Purpose: hold down 21 spring-steel tines on a thumb piano, all at one height. Datums are the soundboard's face and a cross plane, the hold-down plane.

- Tines: 4 × 1.1 mm on 6 mm centres. In that plane their tops must be held 11.2 mm up; they sink toward the head at 5.5°. Each pushes up with 48 N for good. They must stay in their lanes and slide lengthwise for tuning.
- Fixings: five ST3.9 screws 6 mm headward of the plane, at 0, ±30 and ±48 mm from the centre, into wood that swells up to 0.6% either way across the row.
- Neighbours: a support 13.5 mm headward, 9 mm high; a bridge 17.5 mm toward the player, 12 mm high. The box is 132 mm wide.

Hands touch it. 20,000 a year.

A strip with a window for each tine holds the height and the lanes at once. At 20,000 a year a progressive die pays: it pierces, trims and folds 1.5 mm S355 strip into a Z, 128 long and 17 high. Tumbling and nickel plating follow, for the hands.

The windows are 4.3 wide, with their upper edge at 11.3, where the sloping tine meets the web's player-side face. The posts between them are 1.7, wider than the sheet is thick.

The foot reaches 13 mm headward. The 1000 N lift prises it on its far edge: 1000 × 13.75 / 7 = 1,960 N, or 390 N a screw. At the screw line it bends at 1000 × 6.75 / 39 = 173 MPa, half of yield. A 6 mm lip stiffens the top edge.

Three screw holes are Ø4.4. The outer two are slots 5.4 long, because the wood moves most there. Free corners are R3.

The part in CadQuery (millimetres):

```python
"""Pressure bar."""

from math import acos, atan2, cos, degrees, radians, sin, sqrt
import cadquery as cq

BACKSTOP_Y, BAR_Y, BRIDGE_Y = 135, 115.5, 92  # the three lines on which a tine is held
BACKSTOP_H, BAR_H, BRIDGE_H = 9, 17, 12
CROWN_R = 12
ROD_D = 3
BAR_L, BAR_CORNER_R = 128, 3
FOOT, LIP = 13, 6  # from the middle of the bar's web
BAR_T, BAR_BEND_R = 1.5, 1.2
WINDOW_W, WINDOW_SILL, WINDOW_R = 4.3, 8, 0.2
SCREW_Y, SCREW_XS = 121.5, (-48, -30, 0, 30, 48)
CLEAR_D = 4.4
SCREW_FLOAT = 1  # the bar lies across the grain: its outer two holes are slots, longer by this
NOTES = "D6 B5 G5 E5 C5 A4 F4 D4 B3 G3 F3 A3 C4 E4 G4 B4 D5 F5 A5 C6 E6".split()
PITCH = 6
TINE_T = 1.1  # hardened and tempered to 45 HRC as bought
BOW_R = 250
TINE_XS = [(k - len(NOTES) // 2) * PITCH for k in range(len(NOTES))]
rod, crown = cq.Vector(BRIDGE_Y, BRIDGE_H), cq.Vector(BACKSTOP_Y, BACKSTOP_H - CROWN_R)
to_rod, to_crown, span = BOW_R + ROD_D / 2, BOW_R + CROWN_R, (crown - rod).Length
RISE = 90 - degrees(atan2(crown.y - rod.y, crown.x - rod.x) + acos((to_rod**2 + span**2 - to_crown**2) / (2 * to_rod * span)))
BOW_Y, BOW_Z = rod.x + to_rod * sin(radians(RISE)), rod.y + to_rod * cos(radians(RISE))
WINDOW_TOP = BOW_Z - sqrt((BOW_R - TINE_T) ** 2 - (BOW_Y - BAR_Y + BAR_T / 2) ** 2)

web = BAR_T / 2  # half the web's thickness
near = cq.selectors.NearestToPointSelector
bar = (
    cq.Workplane("YZ", origin=(-BAR_L / 2, 0, 0))
    .polyline([
        (FOOT, 0), (-web, 0), (-web, BAR_H - BAR_T), (-LIP, BAR_H - BAR_T),
        (-LIP, BAR_H), (web, BAR_H), (web, BAR_T), (FOOT, BAR_T),
    ])
    .close()
    .extrude(BAR_L)
    # inside of the bends, then outside
    .edges(near((0, web, BAR_T)) + near((0, -web, BAR_H - BAR_T)))
    .fillet(BAR_BEND_R)
    .edges(near((0, -web, 0)) + near((0, web, BAR_H)))
    .fillet(BAR_BEND_R + BAR_T)
    # corners of the foot and the lip
    .edges("|Z")
    .edges("<Y or >Y")
    .fillet(BAR_CORNER_R)
)

window = (
    cq.Workplane("XY", origin=(0, 0, WINDOW_SILL))
    .box(WINDOW_W, 2 * BAR_T, WINDOW_TOP - WINDOW_SILL, centered=(True, True, False))
    .edges("|Y")
    .fillet(WINDOW_R)
)
for x in TINE_XS:
    bar = bar.cut(window.translate((x, 0, 0)))

holes = (
    cq.Workplane("XY")
    .pushPoints([(x, SCREW_Y - BAR_Y) for x in SCREW_XS[1:-1]])
    .circle(CLEAR_D / 2)
    .extrude(BAR_T)
)
slots = (
    cq.Workplane("XY")
    .pushPoints([(x, SCREW_Y - BAR_Y) for x in (SCREW_XS[0], SCREW_XS[-1])])
    .slot2D(SCREW_FLOAT + CLEAR_D, CLEAR_D)
    .extrude(BAR_T)
)

result = bar.cut(holes).cut(slots)
```
